An operator's box, 320 mm wide and 135 mm deep over its lid, sits on a column of 175 × 125 mm. Seen from the box's back, the column's centre is 10 mm right of the middle and 67 mm from that back, so the box overhangs by about 80 mm on the left. This part joins the two. The box weighs 9 kg, is 420 mm high, has a floor of only 2 mm, and gets pushed sideways at its top with up to 150 N. Leads rise from the column into the box through a 68 mm opening in that floor, concentric with the column. Both neighbours are mild steel. Hands pass underneath. Two a year.

What matters is the overhang. A push of 150 N at 420 mm is 63 N·m, or 200 N at each side wall 316 mm apart; half the box's weight adds 44 N. Over 80.5 mm to the column's wall that makes 19.6 N·m. The 2 mm floor alone would reach about 225 MPa, close to the limit of S235. A 4 mm plate sees 56 MPa.

So it is a flat S235 plate of 316 × 131 mm, laser-cut, which carries the box right out to its walls. It stays 2 mm inside the box's outline over its lid; at the back and sides that leaves a ledge for the weld. The 68 mm hole repeats the floor's opening and lies well inside the column, away from the bending. Corners are rounded by 2 mm, and the outer edges and both rims of the hole are broken by 0.3 mm before the plate is welded on. On a sharp lower rim, the leads that rise through the hole could chafe. The upper rim lies against the box's floor; its break keeps a small offset between the two openings from baring it sharp. On the opposite side, such an offset bares the lower rim of the floor's own opening, and above it the leads meet that opening's upper rim. Both must be broken by 0.3 mm likewise, which the designer of the box's shell is asked to do.

CAD program (build123d, mm):

```python
"""Column head."""

from build123d import *

CUT = Mode.SUBTRACT
SHEET = 2
PLATE = 4
EDGE_BREAK = 0.3  # where a hand meets a piece that is too large for the tumbler; sheet and tube are brushed by hand
COLUMN_X = 495
COLUMN_Y = 1817
PASSAGE = 34
OPERATOR, OPERATOR_AT = (320, 420, 135), (485, 1750, 1095)


def panel(x0, x1, y0, y1, r=0, mode=Mode.ADD):
    """A rectangle in the open sketch, by its edges."""
    with Locations(((x0 + x1) / 2, (y0 + y1) / 2)):
        RectangleRounded(x1 - x0, y1 - y0, r, mode=mode) if r else Rectangle(x1 - x0, y1 - y0, mode=mode)


def circles(d, *points, mode=CUT):
    with Locations(*points):
        Circle(d / 2, mode=mode)


def break_edges(piece, size, t=SHEET):
    """Breaks a sheet piece's cut edges on both skins, and the hole's rims with them, for the leads; with no size the piece is left as cut."""
    if size:
        skins = [face for face in piece.faces() if 2 * face.area > t * sum(edge.length for edge in face.edges())]
        rims = [edge for face in skins for edge in face.edges()]
        chamfer([edge for edge in rims if rims.count(edge) == 1], size)


edge = EDGE_BREAK

with BuildPart() as head:
    with BuildSketch():
        panel(SHEET - OPERATOR[0] / 2, OPERATOR[0] / 2 - SHEET, SHEET, OPERATOR[2] - SHEET, SHEET)
        circles(2 * PASSAGE, (COLUMN_X - OPERATOR_AT[0], COLUMN_Y - OPERATOR_AT[1]))
    extrude(amount=-PLATE)
    break_edges(head, edge, PLATE)

result = head.part
```
